Joins a loader's spacer to a leaning swivel unit. Origin on the swivel axis, which points 45° between +X and +Z; w runs along it, u down across it. Sizes in mm.

- Spacer on z = 90, x −10 to 88: M6 at (6, ±13), (58.5, ±13.5); 5 mm dowels at (10, ±23).
- Swivel housing on w = 54: M5 at u ±42.5, ±53; 4 mm dowels at (u, y) (−24, 34), (24, −34).
- M5 air fittings on top: (21.5, −9) and (16.3, 9) feed ring channels of radius 25.25 and 32.25 at w = 54; (35.8, −6), (41.1, 6), (46.4, −6), (51.7, 6) feed the distributor at w = 65.75, 73.25, 80.75, 88.25.
- Distributor: 32 across to w = 94.5, collar 39 to w = 60, kept from turning by a 2 mm pin at u 17.75. A 12.4 slip ring in a 15 rubber sleeve follows.
- Wiring board 65 × 17, kept dry, reachable in service.
- Its wires come from the slip ring, from a socket in the spacer at (71, 0), and from two switches, whose 2.4 mm leads enter the sides at u −1.5, w 74.5 through grommets in 7 mm holes.
- Carries 7 kg and two 2 kg parts, in coolant. 200 a year.

The top and the sloping face set the shape: a triangular block, milled from 6061-T6. At 200 a year a casting would still need nearly every face and bore cut.

The sides are recessed to a 78 mm web, while the top stays 94 mm wide for the spacer. Each fitting stands straight above its target, so every air line is one vertical 2.8 mm drilling with no cross holes to plug. Two more ports in the sides reach the ring channels and are plugged.

The distributor's O-rings slide past four air holes as it goes in. A shallow ramped groove at each hole keeps them off the edges.

Two cable wells from the top meet a bay in the back that holds the board. A recessed hatch with eight M3 screws closes it, and O-ring grooves run round both openings. One housing dowel enters a round hole and the other a slot, so housings interchange.

The model, in CadQuery:

```python
"""Bracket."""

import math
import cadquery as cq

LEAN = 45
SIDES = (-1, 1)  # near, far
SWIVEL = cq.Plane.XY().rotated((0, LEAN, 0))
DOWN = cq.Vector(0, 0, -1)
PITCH = {3: 0.5, 4: 0.7, 5: 0.8, 6: 1.0}
POINT, REAM_SHORT = 140, 0.8  # a reamer stops this far short of the drill
TIGHT = 0.02  # dowels and bushes are pressed into holes this much under size
PIN_LEAD = 0.3  # lead-in of dowel holes
PIN_SLOT_PLAY, PIN_SLOT_RUN = 0.04, 1  # of two dowels, one enters a reamed hole and the other a slot that is this much wider and longer
LEAD = 0.5  # lead-in of bores, spigots and seats
GLAND_W = 2
GLAND_FACE = 1.15
RING_LAND = 2  # from an opening to the middle of the O-ring that runs round it
PORT_M = 5
LEFT, RIGHT = -10, 88
BRACKET_TOP = 90
FOOT_W = 94
SPACER_SCREWS = [(x, side * y) for x, y in ((6, 13), (58.5, 13.5)) for side in SIDES]
SPACER_PINS = [(10, side * 23) for side in SIDES]
VALVE_Y = 9
FITTING_Y = 6
WEB_W, RECESS_X, RECESS_Z, RECESS_R, TIP_LAND = 78, 7, 79, 7, 1.5
WELL_END, WELL_Y, WELL_STEPS = 76, (21, 36), ((30, 60), (42, 46))  # cable wells, each step's x and floor
CROSSWAY_X, CROSSWAY_FLOOR, WELL_R = (65.5, 83), 76, 6.5
BAY_Y, BAY_Z, BAY_FLOORS, BAY_R = 33, (21.5, 39.5, 52), (66, 79), 4.5  # the board's bay in the back; its two arms open into the wells
HATCH_W = 75
HATCH_H = 50
HATCH_T = 2.5
HATCH_SCREWS = [(side * y, up * 21) for side in SIDES for y in (13, 31) for up in SIDES]
ENTRY_AT, ENTRY_D = (-1.5, 74.5), 7  # u, w of the switch leads' entry; a lead's plug passes it
SIDE_PORT_AT = (15.5, 73)
BOARD_SCREW_Y = 6
BOSS_D = 7
BOSS_H = 1
STATOR_SEAT = (15, 15.5)
HOUSING_TOP = 54
RING_MAINS = (25.25, 32.25)
MOUNT_U = (-53, -42.5, 42.5, 53)
MOUNT_PINS = [(side * 24, -side * 34) for side in SIDES]
SHAFT_ENDS = (7.5, 96)
SLEEVE_D = 32
COLLAR_D = 39
COLLAR_END = 60
SEAL_PITCH = 7.5
SLEEVE_PIN_R = 17.75
SEAT_RELIEF = (0.6, 3.2, 5)
SEALS_W = [62 + k * SEAL_PITCH for k in range(5)]
AIR_W = [w + SEAL_PITCH / 2 for w in SEALS_W[:-1]]


def leaned(u, y, w):
    """A point of the swivel frame in the head frame."""
    return SWIVEL.toWorldCoords((u, y, w))


def turned(outline, point, way):
    """A solid of revolution whose axis starts at a point and runs that way."""
    solid = cq.Workplane("XZ").polyline(outline).close().revolve(360, (0, 0, 0), (0, 1, 0)).val()
    return solid.moved(cq.Location(cq.Plane(origin=point, normal=way)))


class Holes:
    """A line of a piece's hole table: like holes that start at spots and run one way."""

    def __init__(
        self,
        spots,
        way,
        d,  # drill, reamer or thread
        depth,  # at full diameter
        thread=0,  # tapped depth
        reamed=False,
        sink=(0, 0),  # counterbore: diameter, depth
        lead=0,  # chamfer at the mouth
        flat=False,  # flat bottom
    ):
        self.spots, self.way = [cq.Vector(s) for s in spots], way
        self.d, self.depth, self.thread, self.reamed = d, depth, thread, reamed
        self.sink, self.lead, self.flat = sink, lead, flat
        pitch = PITCH[d] if thread else 0
        self.drill = round(d - 0.2, 1) if reamed else round(d - pitch, 2)
        self.drilled = depth + REAM_SHORT * reamed

    def outline(self):
        mouth = (self.sink[0] or self.d) / 2
        points = [(0, 0), (mouth + self.lead, 0), (mouth, self.lead)]
        if self.sink[0]:
            points += [(mouth, self.sink[1]), (self.d / 2, self.sink[1])]
        if self.thread or self.reamed:
            points += [(self.d / 2, self.thread or self.depth), (self.drill / 2, self.thread or self.depth)]
        tip = 0 if self.flat else self.drill / 2 / math.tan(math.radians(POINT / 2))
        return list(dict.fromkeys([*points, (self.drill / 2, self.drilled), (0, self.drilled + tip)]))


def tapped(spots, way, m, engaged):
    thread = round(engaged + 1.6 * PITCH[m], 1)
    return Holes(spots, way, m, round(thread + 1.7 * PITCH[m], 1), thread=thread)


def pin_holes(spots, way, d, depth):
    return Holes(spots, way, d, depth, reamed=True, lead=PIN_LEAD)


def pin_slot(pins, way, d, depth):
    """Takes the second of two dowels. It points at the first one's hole, so it clocks the piece whatever their distance."""
    first, second = pins
    plane, width = cq.Plane(origin=second, xDir=second - first, normal=way), d + PIN_SLOT_PLAY
    mouth = width + 2 * PIN_LEAD
    slot = cq.Workplane(plane).slot2D(PIN_SLOT_RUN + width, width).extrude(depth)
    lead = cq.Workplane(plane).slot2D(PIN_SLOT_RUN + mouth, mouth).extrude(PIN_LEAD, taper=45)
    return slot, lead


def drill(body, holes):
    """Cuts a hole table into a piece."""
    for line in holes.values():
        for spot in line.spots:
            body = body.cut(turned(line.outline(), spot, line.way))
    return body


def gland(opening):
    """An O-ring's groove that runs round an opening."""
    outer = opening(GLAND_FACE, RING_LAND + GLAND_W / 2)
    return outer.cut(opening(GLAND_FACE, RING_LAND - GLAND_W / 2))


def mirrored(half):
    return [*half, *[(-a, b) for a, b in reversed(half)]]


W_WAY, Y_WAY, X_WAY = SWIVEL.zDir, cq.Vector(0, 1, 0), cq.Vector(1, 0, 0)
SLOPE = leaned(0, 0, HOUSING_TOP).x * 2  # x + z on the bracket's sloping face


def ring_u(r, y):
    return math.sqrt(r * r - y * y)


SWIVEL_FEEDS = [leaned(-ring_u(r, VALVE_Y), side * VALVE_Y, HOUSING_TOP) for r, side in zip(RING_MAINS, SIDES)]
GRIPPER_FEEDS = [leaned(-ring_u((SLEEVE_D + SEAT_RELIEF[0]) / 2, FITTING_Y), SIDES[k % 2] * FITTING_Y, w) for k, w in enumerate(AIR_W)]
FEEDS = SWIVEL_FEEDS + GRIPPER_FEEDS
SPACER_DOWELS = [(x, y, BRACKET_TOP) for x, y in SPACER_PINS]
SIDE_PORT_Y = [side * ring_u(r, SIDE_PORT_AT[0]) for side, r in zip(SIDES, reversed(RING_MAINS))]
BRACKET_OUTLINE = [(LEFT, BRACKET_TOP), (LEFT, SLOPE - LEFT), (RIGHT - TIP_LAND, SLOPE - RIGHT + TIP_LAND), (RIGHT, SLOPE - RIGHT + TIP_LAND), (RIGHT, BRACKET_TOP)]
BOARD = cq.Plane(origin=cq.Vector(BAY_FLOORS[0] + BOSS_H, 0, (BAY_Z[0] + BAY_Z[1]) / 2), xDir=Y_WAY, normal=X_WAY)
HATCH = cq.Plane(origin=cq.Vector(RIGHT - HATCH_T, 0, (BAY_Z[0] + BAY_Z[2]) / 2), xDir=Y_WAY, normal=X_WAY)
BOARD_SCREWS = [(side * BOARD_SCREW_Y, 0) for side in SIDES]
HOUSING_DOWELS = [leaned(u, y, HOUSING_TOP) for u, y in MOUNT_PINS]
BRACKET_HOLES = {
    "spacer threads": tapped([(x, y, BRACKET_TOP) for x, y in SPACER_SCREWS], DOWN, 6, 9),
    "spacer dowels": pin_holes(SPACER_DOWELS, DOWN, 5 - TIGHT, 6),
    "air ports": Holes([(p.x, p.y, BRACKET_TOP) for p in FEEDS], DOWN, PORT_M, 12, thread=6),
    **{f"air line {k + 1}": Holes([(p.x, p.y, BRACKET_TOP - 12)], DOWN, 2.8, round(BRACKET_TOP - 12 - p.z + 2.3, 1)) for k, p in enumerate(FEEDS)},
    "distributor seat": Holes([leaned(0, 0, HOUSING_TOP)], W_WAY, SLEEVE_D, SHAFT_ENDS[1] + 0.5 - HOUSING_TOP, sink=(COLLAR_D + 0.4, COLLAR_END - HOUSING_TOP), lead=0.3, flat=True),
    "slip ring seat": Holes([leaned(0, 0, SHAFT_ENDS[1] + 0.5)], W_WAY, *STATOR_SEAT, lead=LEAD, flat=True),
    "distributor pin": Holes([leaned(SLEEVE_PIN_R, 0, COLLAR_END)], W_WAY, 2, 3.5),
    "board threads": tapped([BOARD.toWorldCoords(p) for p in BOARD_SCREWS], X_WAY * -1, 3, 4.4),
    "hatch threads": tapped([HATCH.toWorldCoords(p) for p in HATCH_SCREWS], X_WAY * -1, 3, 5.5),
    "housing threads": tapped([leaned(u, 0, HOUSING_TOP) for u in MOUNT_U], W_WAY, 5, 10.5),
    "housing dowel": pin_holes(HOUSING_DOWELS[:1], W_WAY, 4, 5.5),
    "side port risers": Holes([leaned(SIDE_PORT_AT[0], y, HOUSING_TOP) for y in SIDE_PORT_Y], W_WAY, 3, SIDE_PORT_AT[1] - HOUSING_TOP),
    **{f"{name} side port": Holes([leaned(SIDE_PORT_AT[0], side * WEB_W / 2, SIDE_PORT_AT[1])], Y_WAY * -side, PORT_M, round(WEB_W / 2 - abs(y) + 1.5, 1), thread=6.5, lead=0.6) for name, side, y in zip(("near", "far"), SIDES, SIDE_PORT_Y)},
    **{f"{name} lead entry": Holes([leaned(ENTRY_AT[0], side * WEB_W / 2, ENTRY_AT[1])], Y_WAY * -side, ENTRY_D, WEB_W / 2 - WELL_Y[1] + 1.5) for name, side in zip(("near", "far"), SIDES)},
}
SLEEVE_MOUTH = [(0, COLLAR_END), (SLEEVE_D / 2 + LEAD, COLLAR_END), (SLEEVE_D / 2, COLLAR_END + LEAD), (0, COLLAR_END + LEAD)]


def seat_relief(w):
    deep, floor, mouth = SEAT_RELIEF
    return [(0, w - mouth / 2), (SLEEVE_D / 2, w - mouth / 2), (SLEEVE_D / 2 + deep, w - floor / 2), (SLEEVE_D / 2 + deep, w + floor / 2), (SLEEVE_D / 2, w + mouth / 2), (0, w + mouth / 2)]


def wells_opening(depth, land=0):
    """The mouth of both wells and the crossway, or an opening that much larger all round."""
    front, across, back = WELL_STEPS[0][0] - land, CROSSWAY_X[0] - land, CROSSWAY_X[1] + land
    half = [(back, WELL_Y[1] + land), (front, WELL_Y[1] + land), (front, WELL_Y[0] - land), (across, WELL_Y[0] - land)]
    return (
        cq.Workplane("XY", origin=(0, 0, BRACKET_TOP))
        .polyline([*half, *[(x, -y) for x, y in reversed(half)]])
        .close()
        .extrude(-depth)
        .edges("|Z")
        .filter(lambda e: not math.isclose(e.Center().x, across))
        .fillet(WELL_R + land)
        .edges("|Z")
        .filter(lambda e: math.isclose(e.Center().x, across))
        .fillet(WELL_R - land)
    )


def bay_opening(depth, land=0):
    return (
        cq.Workplane(HATCH)
        .rect(2 * (BAY_Y + land), BAY_Z[2] - BAY_Z[0] + 2 * land)
        .extrude(-depth)
        .edges("|X")
        .fillet(BAY_R + land)
    )


bracket = cq.Workplane("XZ").polyline(BRACKET_OUTLINE).close().extrude(FOOT_W / 2, both=True)

recess_w, recess_h = RIGHT - LEFT, RIGHT - LEFT + 2 * RECESS_R
for side in SIDES:
    bracket = bracket.cut(
        cq.Workplane("XZ")
        .workplane(offset=side * WEB_W / 2)
        .center(RECESS_X + recess_w / 2, RECESS_Z - recess_h / 2)
        .rect(recess_w, recess_h)
        .extrude(side * (FOOT_W - WEB_W) / 2)
        .edges("|Y")
        .fillet(RECESS_R)
    )

for start, floor in WELL_STEPS:
    bracket = bracket.cut(
        cq.Workplane("XY", origin=(0, 0, floor))
        .pushPoints([((start + WELL_END) / 2, side * sum(WELL_Y) / 2) for side in SIDES])
        .rect(WELL_END - start, WELL_Y[1] - WELL_Y[0])
        .extrude(BRACKET_TOP - floor)
        .edges("|Z")
        .fillet(WELL_R)
    )
bracket = bracket.cut(wells_opening(BRACKET_TOP - CROSSWAY_FLOOR)).cut(gland(wells_opening))

bay = (
    cq.Workplane("YZ", origin=(BAY_FLOORS[0], 0, 0))
    .polyline(mirrored([(BAY_Y, BAY_Z[0]), (BAY_Y, BAY_Z[2]), (WELL_Y[0], BAY_Z[2]), (WELL_Y[0], BAY_Z[1])]))
    .close()
    .extrude(RIGHT - BAY_FLOORS[0])
    .edges("|X")
    .fillet(BAY_R)
)
bracket = bracket.cut(bay).cut(bay_opening(HATCH.origin.x - BAY_FLOORS[1]))
bosses = cq.Workplane(BOARD).pushPoints(BOARD_SCREWS).circle(BOSS_D / 2).extrude(-BOSS_H)
bracket = bracket.union(bosses)

hatch_seat = cq.Workplane(HATCH).rect(HATCH_W, HATCH_H).extrude(HATCH_T).edges("|X").fillet(WELL_R)
bracket = bracket.cut(hatch_seat).cut(gland(bay_opening))

bracket = drill(bracket, BRACKET_HOLES)
for tool in pin_slot(HOUSING_DOWELS, W_WAY, 4, 5.5):
    bracket = bracket.cut(tool)
for outline in (SLEEVE_MOUTH, *map(seat_relief, AIR_W)):
    bracket = bracket.cut(turned(outline, SWIVEL.origin, W_WAY))

result = bracket
```
